Two braces hold a combat robot's hammer boom sideways, and in each blow one is pulled and the other pushed with 14 kN; each needs a middle piece that joins its two threaded ends and lets its length be set. Measured from the ball of the inner rod end, that rod end's M8 shank ends at 42 mm with a 4 mm jam nut on it, and a 10 mm rod with an M10 thread begins at 132 mm with a 5 mm jam nut; the far ball is at 242 mm. The robot is close to its weight limit, and two pieces a year are needed.

As a strut the piece needs stiffness, and as part of a full weight budget it must be light. Titanium grade 2 lies between the usual choices: half as stiff again as aluminium, and at 80 g well below the 140 g of the same tube in steel.

It is 16 mm across and 120 mm long, from 28 to 148 mm on the brace. That puts 14 mm of the M8 shank and 16 mm of the M10 rod inside it. Each thread is 20 mm deep, which leaves some travel for setting the length before the jam nuts lock it.

The weakest section is at the M10 thread: 14,000 N over 123 mm² is 114 MPa, of about 275 that the metal bears.

The tube is turned from bar, drilled 6.8 mm from one end and 8.5 mm from the other until the holes meet, then tapped. Both ends have a 1.5 mm chamfer.

The model, in build123d:

```python
"""Brace tube. z = 0 is its M8 end, 28 mm from the ball of the inner rod end, and z runs toward the M10 end."""

from build123d import *

TUBE_D = 16
TUBE_L = 120
TUBE_THREAD_L = 20
TUBE_CHAMFER = 1.5
ROD_D = 10
ROD_END_THREAD = 8
TAP_DRILLS = {3: 2.5, 4: 3.3, 5: 4.2, 6: 5, 8: 6.8, 10: 8.5}
UP = (Align.CENTER, Align.CENTER, Align.MIN)


def from_below(*points):
    return Locations(*[Pos(*p) * Rot(180, 0, 0) for p in points])


with BuildPart() as tube:
    Cylinder(TUBE_D / 2, TUBE_L, align=UP)
    chamfer(tube.edges().filter_by(GeomType.CIRCLE), TUBE_CHAMFER)
    for end, thread_d in ((from_below((0, 0)), ROD_END_THREAD), (Locations((0, 0, TUBE_L)), ROD_D)):
        with end:
            Hole(TAP_DRILLS[thread_d] / 2, TUBE_L / 2)
            Hole(thread_d / 2, TUBE_THREAD_L)

result = tube.part
```
